Each end of a robot's shoulder barrel needs a cover that hides the screws behind it. Four go on each robot, 80 a year, and one shape should serve all of them.

The datum is the floor of the seat, measured outward. The seat is a bore of 33, 2.3 deep, which then opens at 20 degrees a side to a mouth of 34. At one end, bolt heads stand 2.5 above the floor, out to a radius of 11.3. At the other, a sleeve of radius 7.5 stands 2 high, and a screw head of radius 3.8 on it reaches 4.2.

The cover must come off at a venue with a small blade and go back on many times. It carries no load except a guest's hand, but mustn't drop out as the arm swings. Its outside should be smooth and rounded.

Screws would show, and printed snap hooks wear with repeated use, so an O-ring holds the cap. A 30.5 x 1.5 ring lies in a groove 30.6 in diameter and 2 wide. Between groove and bore there are 1.2 mm for a 1.5 cord: a squeeze of 0.3 all round. The seat's 20 degree cone leads the ring in.

The spigot is 32.65 and the rim 33.65, each 0.35 smaller than its bore, because sintered nylon and its paint need that play. PA12 powder printing suits 80 small caps a year without a tool.

The back is hollow to a radius of 13. It is 3 deep at the edge and 4.5 in the middle, so that it clears the ring of bolt heads and the taller central screw alike. The outside is a shallow dome, 10 high, which leaves 5.5 of wall at the centre. A slot in the rim's side takes the blade: 4 wide, 1.5 deep, and from 4 to 5 above the floor. That leaves 1.1 of wall over the ring's groove, and the rim's top at 6 leaves at least 1 above the slot to lift by. A notch cut 1 deep from the top down into the groove would leave only 0.5 of the groove's upper wall to lift by, with the ring right under it, so the blade would cut the ring. On the side away from the chest the barrel's face ends 3.8 above the floor, so the cap is pressed in with its slot on that side, and the blade slides in over the face. The rim stands 2.2 above the face there, and the model leaves its edge sharp, so that edge is sanded lightly round before the cap is painted.

The part in CadQuery (millimetres):

```python
"""Shoulder cap."""

import cadquery as cq

PRINTED_PLAY = 0.35
CAP_D = 34
CAP_RING, CAP_RING_Z, CAP_RING_SQUEEZE = (30.5, 1.5), 1.9, 0.3
CAP_BORE = 33


def make_shoulder_cap():
    """An O-ring holds it, so that it comes off for the screws behind it."""
    r, spigot, groove = (CAP_D - PRINTED_PLAY) / 2, (CAP_BORE - PRINTED_PLAY) / 2, CAP_BORE - 2 * (CAP_RING[1] - CAP_RING_SQUEEZE)
    dome_r = (r**2 + 4**2) / (2 * 4)  # level at the top, 4 down at the rim
    dome_mid = (r / 2, 10 - dome_r + (dome_r**2 - (r / 2) ** 2) ** 0.5)
    cap = (
        cq.Workplane("XZ")
        .moveTo(0, 10)
        .threePointArc(dome_mid, (r, 6))
        .lineTo(r, 3.8)
        .lineTo(spigot, CAP_RING_Z + 1)
        .lineTo(groove / 2, CAP_RING_Z + 1)
        .lineTo(groove / 2, CAP_RING_Z - 1)
        .lineTo(spigot, CAP_RING_Z - 1)
        .lineTo(spigot, 0.4)
        .lineTo(spigot - 0.4, 0)
        .lineTo(13, 0)
        .lineTo(13, 3)
        .lineTo(8, 4.5)
        .lineTo(0, 4.5)
        .close()
        .revolve(360, (0, 0), (0, 1))
    )
    # the blade's slot, clear of the ring's groove
    slot = cq.Workplane("XY", origin=(r - 1.5, 0, 4)).box(2.5, 4, 1, centered=(False, True, False))
    return cap.cut(slot)


result = make_shoulder_cap()
```
